The right outer wing of a hand-thrown flying wing joins the centre section at x 380 mm (y forward from the nose, z up from the chord plane), where the chord runs from y -301 to -655, 10% thick, and ends at x 1000. From below it takes a 14 mm tube at y -430 to x 555, a 10 mm tube at y -500 to x 520 and an 8 mm spar from (408, -448) to (870, -621), all at z 2, plus their ribs at x 415 and 510, a lock tongue 22 wide at y -375, a servo and a cover. A fin foot 50 wide straddles the joint, and an elevon hinges from (380, -601), swept 15 degrees, over x 409 to 810; lift reaches 24 N at x 640, it lands on grass with a linkage hanging to z -27 at x 573; 3,000 a year.

The panel must be light, survive grass landings and hold a good deal of gear. Bead foam from a steam-chest mould does this, and the volume pays for the mould. The glued tubes carry the bending as far out as x 870; the foam gives the shape and carries the tip.

The beds and pockets for the gear open downward, so the mould opens straight and the upper surface stays unbroken apart from the fin's seat and the elevon's cut-out. Most pockets have 2 degrees of draft, and the joint face 1 degree. The trailing edge is 3.8 mm thick so that beads fill it.

The section is reflexed because there is no tail. It twists 2 degrees nose-down toward the tip, so that the tip stalls last, and the mould parts along that twisted chord surface. The wall ahead of the elevon leans 10 degrees forward below the hinge, which gives the elevon room to swing down. Four holes for 3 mm hinges are drilled afterwards. A moulded skid at x 616 reaches z -36, 9 mm below the linkage, and meets the ground first.

The part in CadQuery (millimetres):

```python
"""Right panel."""

import math
import cadquery as cq

DRAFT = 2  # pockets in foam
SEAM_DRAFT = 1  # faces on which two mouldings meet
GLUE = 0.1  # glue line round tubes and covers
TE_T = 3.8  # trailing edge, thick enough to fill
PIVOT = 0.8  # washout turns each section about this part of its chord
AIRFOIL = [  # reflexed, 10% thick: station, upper and lower surface in % of the chord
    (0.6, 1.1, -0.8), (2, 2.2, -1.4), (5, 3.7, -2.2), (10, 5, -2.9), (18, 6.1, -3.3), (28, 6.5, -3.3),
    (40, 6.2, -3), (52, 5.3, -2.4), (64, 3.8, -1.8), (76, 2.2, -1.2), (88, 0.8, -0.6), (100, 0, 0)]
WING = [  # x, leading edge y, trailing edge y, thickness %, rise, washout
    (0, 0, -674, 9, 0, 0), (25, -5, -671, 9, 0, 0), (50, -20, -659, 9, 0, 0), (75, -47, -638, 9.2, 0, 0),
    (100, -87, -622, 9.5, 0, 0), (125, -131, -616, 9.8, 0, 0), (155, -163, -616, 10.5, 0, 0), (195, -193, -620, 10.8, 0, 0),
    (250, -229, -629, 10.6, 0, 0), (315, -267, -641, 10.3, 0, 0), (380, -301, -655, 10, 0, 0), (460, -342, -677, 10, 0, 0.3),
    (550, -386, -703, 10, 0, 0.7), (640, -431, -729, 10, 0, 1), (730, -476, -756, 10, 0, 1.4), (810, -517, -781, 10, 0, 1.7),
    (868, -549, -799, 10, 0, 2), (908, -582, -813, 10, 3, 2), (940, -624, -827, 10, 9, 2), (964, -673, -841, 10, 17, 2),
    (981, -726, -854, 10, 25, 2), (992, -775, -862, 12, 31, 2), (1000, -820, -846, 16, 35, 2)]
JOINT_X = 380
TAIL_Y = -682
PLY = 3
TUBE_Z = 2
TUBE_WALL = 1
MAIN, REAR = (-430, 12, 555), (-500, 8, 520)
SPAR_D, SPAR_FROM, SPAR_TO = 8, (408, -448), (870, -621)
RIB_X = (415, 510)
RIB_RIM = 3.2
PANEL_COVER = [(360, -416), (570, -416), (570, -494), (888, -614), (879, -639), (636, -548), (360, -548)]
ROOT_LEAD_Y, LEAD_BEND = -524, 22  # servo lead grooves
TUNNEL_W = 9
LOCK_X, LOCK_Y, LOCK_Z = 363, -375, -7
TONGUE = (80, 22)
FIN = [  # y, keel z, widest z, top z, half width of the foot and of the blade
    (-442, 15, 21, 26, 2, 1), (-449, 10, 21, 32, 7, 4), (-466, 6, 20, 38, 12, 6), (-495, 2, 17, 47, 17, 7),
    (-530, -1, 14, 62, 21, 7), (-565, -3, 11, 80, 24, 7), (-595, -8, 8, 96, 25, 7), (-625, -19, 6, 105, 25, 7),
    (-655, -20, 5, 107, 22, 7), (-680, -9, 10, 107, 16, 6), (-700, 12, 26, 107, 9, 5), (-725, 46, 58, 107, 5, 4),
    (-750, 77, 86, 107, 3, 3), (-775, 102, 104, 106, 2, 2)]
FIN_SEAT = [(-436, 17), (-592, 3)]  # the slope on which the foot is glued
HINGE_AT, HINGE_SWEEP = (JOINT_X, -601, 2.5), 15  # from here u runs out along the hinge, v forward, w up
ELEVON_X, ELEVON_END_GAP, HINGE_GAP = (409, 810), 2, 1
WING_BEVEL = 10
HINGES_U, HINGE_D, HINGE_L, HINGE_DIP = (60, 170, 285, 400), 3, 18, 9
HORN_U = 200
SKID_X = 616  # a keel beside the linkage meets the ground before the horn
SKID = [(-2, -558, -656, 13), (-14, -574, -654, 11), (-26, -597, -651, 8), (-36, -624, -647, 4)]  # z, front and rear y, half width
SERVO_V = 78
SERVO_W = -4.5
ARM_T = 1.5
ARM_ROOM = 19  # the servo's pocket ahead of its output, into which the pushrod's tail rises at full down throw
ROD_STEP = 11
SERVO_L, SERVO_T, SERVO_UP, SERVO_DOWN, SERVO_AX = 22.8, 12.2, 6.8, 15.9, 6.1
SERVO_EARS = 32.3
SERVO_EAR_T = 2.5
SERVO_BOSS_H = 4
SPLINE_H = 3
SPLINE_TOP = SERVO_UP + SERVO_BOSS_H + SPLINE_H
ARM_TOP = SPLINE_TOP + 1.2
SERVO_U = HORN_U - ROD_STEP / 2 - ARM_TOP + ARM_T / 2
SERVO_LEAD_U = SERVO_U - SERVO_DOWN + 4
HINGE = cq.Location(HINGE_AT, (0, 0, 1), -HINGE_SWEEP)


def tan(degrees):
    return math.tan(math.radians(degrees))


def outline(points, radius=0):
    """A polygon with round corners."""
    wire = cq.Wire.makePolygon([cq.Vector(*point) for point in points], close=True)
    return wire.fillet2D(radius, wire.Vertices()) if radius else wire


def oblong(x0, x1, y0, y1, radius=0):
    return outline([(x0, y0), (x1, y0), (x1, y1), (x0, y1)], radius)


def pocket(wire, floor, mouth, draft=DRAFT):
    """The room of a pocket, which widens from its floor to its mouth."""
    wide = wire.offset2D(abs(mouth - floor) * tan(draft), "intersection")[0]
    return cq.Solid.makeLoft([wire.translate(cq.Vector(0, 0, floor)), wide.translate(cq.Vector(0, 0, mouth))], True)


def double_draft(sketch, height, draft=SEAM_DRAFT):
    """A prism that narrows both ways from its sketch."""
    plane = sketch.plane
    return sketch.extrude(height, taper=draft).mirror(plane.zDir, plane.origin, union=True)


def tube_bed(start, end, d):
    """The round-ended bed of a glued tube."""
    a, b = cq.Vector(*start, TUBE_Z), cq.Vector(*end, TUBE_Z)
    along, r = b - a, (d + GLUE) / 2
    length, k = along.Length, r * math.sqrt(0.5)
    return (
        cq.Workplane(cq.Plane(origin=a, xDir=along, normal=along.cross(cq.Vector(0, 0, 1))))
        .moveTo(-r, 0)
        .threePointArc((-k, k), (0, r))
        .lineTo(length, r)
        .threePointArc((length + k, k), (length + r, 0))
        .close()
        .revolve(360, (0, 0), (1, 0))
    )


def faired(rows, count, spread):
    """Rows at even steps on fair curves through the given ones."""
    steps = [math.hypot(b[0] - a[0], spread * math.dist(a[1:], b[1:])) for a, b in zip(rows, rows[1:])]
    rates = [[(v - u) / h for u, v in zip(a, b)] for a, b, h in zip(rows, rows[1:], steps)]
    inner = [[(p * k + q * h) / (h + k) if p * q > 0 else 0 for p, q in zip(a, b)] for a, b, h, k in zip(rates, rates[1:], steps, steps[1:])]
    slopes, out = [rates[0], *inner, rates[-1]], []
    for i in range(count):
        s, k = i * sum(steps) / (count - 1), 0
        while k < len(steps) - 1 and s > steps[k]:
            s, k = s - steps[k], k + 1
        t, h = s / steps[k], steps[k]
        weights = (1 + 2 * t) * (1 - t) ** 2, t * (1 - t) ** 2 * h, t * t * (3 - 2 * t), t * t * (t - 1) * h
        out.append([sum(w * v for w, v in zip(weights, values)) for values in zip(rows[k], slopes[k], rows[k + 1], slopes[k + 1])])
    return out


def chord_z(row, y):
    _, front, rear, _, rise, washout = row
    return rise + (front - y - PIVOT * (front - rear)) * tan(washout)


def surfaces(row):
    """The upper and the lower curve of a wing section, from the leading edge aft."""
    x, front, rear, thick = row[:4]
    chord, nose, curves = front - rear, cq.Vector(x, front, chord_z(row, front)), []
    steps = [0.0, *(math.sqrt(station[0] / 100) for station in AIRFOIL)]
    for column, way in ((1, 1), (2, -1)):
        points = []
        for station, step in zip(AIRFOIL, steps[1:]):
            y = front - chord * station[0] / 100
            points.append(cq.Vector(x, y, chord_z(row, y) + chord * station[column] * thick / 1000 + way * step * TE_T / 2))
        first = cq.Vector(0, -tan(DRAFT), way) * (abs(points[0].z - nose.z) / steps[1])
        last = (points[-1] - points[-2]) * (1 / (steps[-1] - steps[-2]))
        curves.append(cq.Edge.makeSpline([nose, *points], tangents=[first, last], parameters=steps, scale=False))
    return curves


def wing_section(row):
    upper, lower = surfaces(row)
    return cq.Wire.assembleEdges([upper, cq.Edge.makeLine(upper.endPoint(), lower.endPoint()), lower])


def panel_rows():
    return faired([row for row in WING if row[0] > JOINT_X - 100], 27, 0.6)


def panel_skin():
    return cq.Solid.makeLoft([wing_section(row) for row in panel_rows()])


def panel_blank():
    """The right panel's outside, with its skid."""
    skid = cq.Solid.makeLoft([
        cq.Workplane("XY", origin=(SKID_X, (front + rear) / 2, z)).ellipse(half, (front - rear) / 2).val()
        for z, front, rear, half in SKID])
    return cq.Workplane(obj=skid).union(cq.Workplane(obj=panel_skin())).intersect(panel_bounds())


def panel_bounds():
    return double_draft(cq.Workplane("XY", origin=(JOINT_X, -950, 0)).rect(1100 - JOINT_X, 750, centered=False), 100)


def cover_plug(points, grow):
    return pocket(outline(points, 6).offset2D(grow, "intersection")[0], TUBE_Z, -60)


def under_fin():
    """All below the fin's sloping seat, in the fin's frame."""
    (y0, z0), (y1, z1) = FIN_SEAT
    return double_draft(cq.Workplane("YZ").polyline([(y0, z0), (y1, z1), (y1, -40), (y0, -40)]).close(), 40)


def fin_room():
    """The socket that body and panel form between them for the fin's foot."""
    rows = [row for row in FIN if row[0] > TAIL_Y]
    sections = []
    for z, play in ((-14, 0.3), (34, 1.2)):
        half = [(row[4] + play, row[0], z) for row in rows[:0:-1]]
        points = [*half, (0, rows[0][0] + 1 + play, z), *((-x, y, z) for x, y, z in half[::-1])]
        rim = cq.Edge.makeSpline([cq.Vector(*point) for point in points])
        sections.append(cq.Wire.assembleEdges([rim, cq.Edge.makeLine(rim.endPoint(), rim.startPoint())]))
    return cq.Workplane(obj=cq.Solid.makeLoft(sections)).cut(under_fin()).translate((JOINT_X, 0, 0))


def lead_way(floor, mouth):
    """The way of the servo's lead through the right panel, wide enough for its plug."""
    x, y, _ = (HINGE * cq.Location((SERVO_LEAD_U, SERVO_V, 0))).toTuple()[0]
    corner = x + (ROOT_LEAD_Y - y) * tan(HINGE_SWEEP)
    setback = LEAD_BEND * tan((90 + HINGE_SWEEP) / 2)
    sweep = math.radians(HINGE_SWEEP)
    way = (
        cq.Workplane("XY")
        .moveTo(JOINT_X - 10, ROOT_LEAD_Y)
        .lineTo(corner - setback, ROOT_LEAD_Y)
        .tangentArcPoint((setback * (1 - math.sin(sweep)), -setback * math.cos(sweep)))
        .lineTo(x, y)
        .offset2D(TUNNEL_W / 2)
    )
    return pocket(way.val(), floor, mouth)


def rib_bed(x):
    """It runs round both sockets."""
    half = PLY / 2 + 2 * GLUE
    (y0, r0), (y1, r1) = [(y, d / 2 + TUBE_WALL + RIB_RIM + GLUE) for y, d, _ in (MAIN, REAR)]
    lean = math.asin((r0 - r1) / (y0 - y1))
    s, c = math.sin(lean), math.cos(lean)
    bounds = cq.Workplane("XY", origin=(x, (y0 + y1) / 2, TUBE_Z)).rect(2 * half, y0 - y1 + 40)
    return (
        cq.Workplane("YZ", origin=(x, 0, TUBE_Z))
        .moveTo(y0 - r0 * s, -r0 * c)
        .threePointArc((y0 + r0, 0), (y0 - r0 * s, r0 * c))
        .lineTo(y1 - r1 * s, r1 * c)
        .threePointArc((y1 - r1, 0), (y1 - r1 * s, -r1 * c))
        .close()
        .extrude(PLY, both=True)
        .intersect(double_draft(bounds, 20, 0.6))
    )


def sleeve_bed(joiner, start, end):
    y, d, _ = joiner
    return tube_bed((start, y), (end, y), d + 2 * TUBE_WALL)


def panel_beds():
    return [*(sleeve_bed(joiner, JOINT_X - 10, joiner[2]) for joiner in (MAIN, REAR)), tube_bed(SPAR_FROM, SPAR_TO, SPAR_D), *map(rib_bed, RIB_X)]


def servo_outline():
    """The servo as it lies, with room for its arm and the pushrod's tail to swing: u, v from its output."""
    rear, front, ear = SERVO_AX - SERVO_L - 0.3, SERVO_AX + 0.3, (SERVO_EARS - SERVO_L) / 2
    bottom, top = -SERVO_DOWN - 0.3, ARM_TOP + 5
    ear_0, ear_1 = -0.5, SERVO_EAR_T + 0.5
    return outline([
        (bottom, rear), (ear_0, rear), (ear_0, rear - ear), (ear_1, rear - ear), (ear_1, rear),
        (top, rear), (top, ARM_ROOM), (SERVO_UP, ARM_ROOM), (SERVO_UP, front),
        (ear_1, front), (ear_1, front + ear), (ear_0, front + ear), (ear_0, front), (bottom, front)])


def elevon_room():
    """The panel's cut-out, whose front wall leans away below the hinge."""
    high, end = 20, ELEVON_X[1] + ELEVON_END_GAP
    lean, draft = high * tan(WING_BEVEL), high * tan(SEAM_DRAFT)
    along = [(HINGE_GAP / 2 - lean, high), (HINGE_GAP / 2 + lean, -high), (-100, -high), (-100, high)]
    across = [(JOINT_X - 12, -high), (end + draft, -high), (end - draft, high), (JOINT_X - 10, high)]
    room = cq.Workplane("YZ").polyline(along).close().extrude(600, both=True)
    return cq.Workplane(obj=room.val().moved(HINGE)).intersect(cq.Workplane("XZ").polyline(across).close().extrude(900))


def panel_rooms_below():
    """What opens downward in the right panel."""
    tongue = TONGUE[1] / 2 + 0.3
    return [
        cover_plug(PANEL_COVER, GLUE),
        *(bed.val() for bed in panel_beds()),
        pocket(servo_outline(), SERVO_W + SERVO_T / 2, -20).moved(HINGE * cq.Location((SERVO_U, SERVO_V, 0))),
        lead_way(TUBE_Z, -20),
        pocket(oblong(JOINT_X - 10, LOCK_X - TONGUE[1] / 2 + TONGUE[0] + 0.3, LOCK_Y - tongue, LOCK_Y + tongue, 3), LOCK_Z, -20),
        elevon_room().val()]


def hinge_places():
    """Frames whose z runs along the hinge points' legs, into the panel."""
    return [HINGE * cq.Location((u, 0, 0), (1, 0, 0), -(90 + HINGE_DIP)) for u in HINGES_U]


def hinge_holes():
    hole = cq.Workplane("XY", origin=(0, 0, -1)).circle((HINGE_D + GLUE) / 2).extrude(HINGE_L + 2).val()
    return [hole.moved(place) for place in hinge_places()]


def make_right_panel():
    panel = panel_blank().val().cut(*panel_rooms_below())
    panel = cq.Workplane(obj=panel).clean().cut(fin_room())
    for hole in hinge_holes():
        panel = panel.cut(cq.Workplane(obj=hole))
    return panel


result = make_right_panel()
```
